The posts of our lifting columns stand on a wide base plate and need bracing sideways. This piece is that brace, one in line with each post flange.

Measure from the foot of the flange's outer edge: outward along the base plate, and up. The flange is 15 mm thick and runs far above. The base plate ends 670 mm out, and its outer row of anchors stands at 630 mm, beside the brace. A horizontal cap plate, welded on later, has its underside 325 mm up and reaches 125 mm out.

Tilting the rated load can bring a bending moment of 4.3 kN m, either way, into each brace at the post. People walk past the base. 96 pieces a year.

Reach matters more than strength here: the brace should carry the post's moment out to the anchors. So its foot is 665 mm long, past the anchor row at 630 mm and 5 mm short of the base plate's edge.

It fills the 325 mm up to the cap plate, and its top is 125 mm long, so the cap is supported right to its edge. From there it slopes to a toe 45 mm high, as the moment falls away outward.

I cut it by laser from 20 mm S355. At the post, 4.3 × 10⁶ / (20 × 325² / 6) gives only 12 MPa, so the brace is stiff. The joint needs more care: the flange is 15 mm thick, so a square-cut brace stands only 2.5 mm proud on each side, too little for a sound fillet. So after cutting, the post edge is bevelled at 45° from both faces, 7.5 mm deep, which leaves a 5 mm land. Two butt welds 5 mm deep then carry 4.3 × 10⁶ / (10 × 325² / 6) = 24 MPa, well inside what a weld bears. The outline is dressed by 0.4 mm on both faces, since shins and hands will meet it. That alone leaves the toe's upper corner sharp across the 20 mm thickness, so the laser rounds it to a 2 mm radius.

The part in build123d (millimetres):

```python
"""Side gusset."""

from build123d import *

EDGE = 0.4  # cut edges that a hand meets are dressed by so much with a flap disc before blasting
GUSSET_T, GUSSET_H, GUSSET_TOE = 20, 325, 45
TOE_R, BEVEL = 2, 7.5  # the bevels leave a 5 mm land between two butt welds to the post's flange
GUSSET_TIP_Y = 1035
CAP_OUT = 495
POST_Y = 310
FLANGE_W = 120
POST_OUT = POST_Y + FLANGE_W / 2


def outline(corners):
    """A sketch through corners (x, y), or (x, y, radius) where one is rounded."""
    with BuildSketch(mode=Mode.PRIVATE) as sketch:
        Polygon(*[c[:2] for c in corners], align=None)
        for c in corners:
            if len(c) > 2 and c[2]:
                fillet(sketch.vertices().sort_by_distance((c[0], c[1], 0))[0], c[2])
    return sketch.sketch


def raise_(sketch, z0, z1, mode=Mode.ADD):
    extrude(Pos(0, 0, z0) * sketch, z1 - z0, dir=(0, 0, 1), mode=mode)


def dress(plate):
    """Chamfers the outline and the windows of a flat plate, on both of its faces."""
    chamfer(plate.edges().filter_by(Plane.XY), EDGE)


foot = GUSSET_TIP_Y - POST_OUT
top = CAP_OUT - POST_OUT
toe = GUSSET_TOE

with BuildPart() as p:
    raise_(outline([(0, 0), (foot, 0), (foot, toe, TOE_R), (top, GUSSET_H), (0, GUSSET_H)]), 0, GUSSET_T)
    dress(p)
    for face, land in ((0, BEVEL), (GUSSET_T, GUSSET_T - BEVEL)):  # bevels the post edge from both faces
        extrude(Plane.XZ * outline([(0, face), (BEVEL, face), (0, land)]), GUSSET_H + 1, both=True, mode=Mode.SUBTRACT)

result = p.part
```
